- The rib in an airship's tail fin that also anchors the rudder's actuator.
- Datum: rudder hinge axis and the fin's middle plane; distances forward of the axis.
- Rear spar: front face at 137 mm. Front spar: it leans 36 degrees aft as it rises; rear face at 3,940 mm, level with the rib's upper face. Both are aluminium tubes, 160 mm across the fin.
- A post, 50 mm long fore and aft, meets the rib from below at 2,030 mm.
- Actuator pin: at 560 mm, 190 mm to one side, parallel to the hinge. A 12 mm pin runs in a bush of 14 mm outside and 8 mm length; the fork's gap is 8.4 mm.
- Load: 4.5 kN fore and aft at the pin, 6.5 kN at peak, reversing.
- Weight counts. Eight a year.

With the anchor cut in one piece with the rib, the actuator's force needs no joint on its way into the fin. I laser cut it from 8 mm 6061-T6, as thick as the bush is long, which fits the fork with 0.4 mm to spare. The eye is reamed to 14 mm. At 6.5 kN it bears with 58 MPa.

The ear stands 110 mm out from the rib's side, so its root carries 715 N m. It widens to 200 mm there, and the stress is 13 MPa.

Five slots, each 100 mm wide, lighten the web and leave 30 mm strips. Beside the ear there is no slot: one such strip would see about 300 MPa, even with the moment split two ways. The post lands on the web between two slots.

CAD program (CadQuery, mm):

```python
"""Mid rib. y runs aft and the hinge axis is at y = 48780, so a distance forward of it is 48780 - y.
x = 0 is the fin's middle plane, and the ear points to -x. The plate is drawn about z = 0; NOTCH_Z is its height in the fin, from the hull's axis."""

import math
import cadquery as cq

FIN_T, FIN_SWEEP, FIN_TIP_Y, FIN_TIP_Z, FIN_NOSE = 160, 36, 45400, 7900, 700
MID_RIB_T = 8
SPAR = {"type": "box", "w": 50, "h": FIN_T, "wall": 2, "r": 0}
NOTCH_Z = 5850
HINGE_Y = 48780
BLOCK_H = 75
PAD_T = 12
HORN_R = 190
ACTUATOR_L = 560
EYE_D = 14


def cos(degrees):
    return math.cos(math.radians(degrees))


def tan(degrees):
    return math.tan(math.radians(degrees))


SPAR_W = SPAR["w"]
SPAR_Y = HINGE_Y - BLOCK_H - PAD_T  # the rear spar's aft face


def swept(chord, z):
    """(y, z) on the line that lies so far behind the leading edge."""
    return FIN_TIP_Y + chord / cos(FIN_SWEEP) - (FIN_TIP_Z - z) * tan(FIN_SWEEP), z


EAR_Y = HINGE_Y - ACTUATOR_L
z = NOTCH_Z
thickness = MID_RIB_T

front, back, slots = swept(FIN_NOSE + SPAR_W, z + thickness / 2)[0], SPAR_Y - SPAR_W, 6
pitch = (back - front) / slots

result = (
    cq.Workplane("XY")
    .moveTo(-FIN_T / 2, front)
    .lineTo(FIN_T / 2, front)
    .lineTo(FIN_T / 2, back)
    .lineTo(-FIN_T / 2, back)
    .lineTo(-FIN_T / 2, EAR_Y + 40)
    .lineTo(-HORN_R, EAR_Y + 20)
    .threePointArc((-HORN_R - 20, EAR_Y), (-HORN_R, EAR_Y - 20))
    .lineTo(-FIN_T / 2, EAR_Y - 160)
    .close()
    .pushPoints([(0, front + pitch * (k + 0.5)) for k in range(slots - 1)])
    .slot2D(pitch - 90, FIN_T - 60, 90)
    .pushPoints([(-HORN_R, EAR_Y)])
    .circle(EYE_D / 2)
    .extrude(thickness / 2, both=True)
)
```
